- Five of these place an open 200 mm wafer cassette on its loader stage. An operator sets it down by hand, many times a day.
- Datum: the middle of the cassette's crossbar. Four pins stand 9.5 mm before and behind it, 78 mm to each side; the fifth stands level with it, 88 mm to one side.
- The crossbar is 12.7 mm wide and needs 13 mm between the pins. One side rail needs 4 mm between the fifth pin and its neighbours.
- A bar set down 1.5 mm off its place must still find its way in.
- The pins stand on an aluminium floor 8 mm thick, in Ø4 mm through holes. A tray closes the holes from below.
- Loads: a hand's 100 N down on one pin, or a full cassette's 20 N sideways at its tip.
- No flaking or rust near wafers; wiped with isopropanol and water.
- 750 a year.

Cassettes rub on these pins at every loading, so the surface must be solid metal with no coating to wear off. Stainless 303 turns well and resists the wiping fluids. Shank, shoulder and head are turned in one chucking, so they run true to each other; the nose follows after parting. The pins are tumbled and passivated.

- **Head, Ø6 mm:** at 19 mm between centres it leaves the 13 mm for the bar, and at 10 mm the 4 mm for the rail.
- **Nose:** a cone from Ø3 to Ø6 mm over the top 3 mm opens the bar's gap to 16 mm, which catches a bar up to 1.65 mm off. The 3 mm below is straight and does the locating.
- **Shank, Ø4.02 mm:** it is pressed into the Ø4 mm hole, and a tapered end starts it straight. Sideways load gives 20 N x 6 mm / 6.4 mm³ = 19 MPa here.
- **Shoulder:** it sets the height and carries the hand, 100 N / 15.7 mm² = 6.4 MPa on the floor.
- **Shank length, 7 mm:** it ends 1 mm short of the tray.

The part in CadQuery (millimetres):

```python
"""Locating pin, drawn nose down: its origin lies in the middle of the nose's tip, and z, which points down in service, runs toward the shank.
NEST_Z is the level of the floor that the shoulder stands on."""

import cadquery as cq

EDGE_BREAK = 0.3
NEST_Z = 6
PIN_D, PIN_SEAT_D, PIN_L, PIN_NOSE, PIN_LEAD_IN, PIN_GRIP = 6, 4, 13, 3, 1, 0.02

head_r, shank_r = PIN_D / 2, (PIN_SEAT_D + PIN_GRIP) / 2

# the cone leads the cassette in; the shoulder sets the pin's height
result = (
    cq.Workplane("XZ")
    .polyline([
        (0, 0), (head_r / 2, 0), (head_r, PIN_NOSE), (head_r, NEST_Z), (shank_r, NEST_Z), (shank_r, PIN_L - PIN_LEAD_IN),
        (shank_r - EDGE_BREAK, PIN_L), (0, PIN_L),
    ])
    .close()
    .revolve(360, (0, 0, 0), (0, 1, 0))
)
```
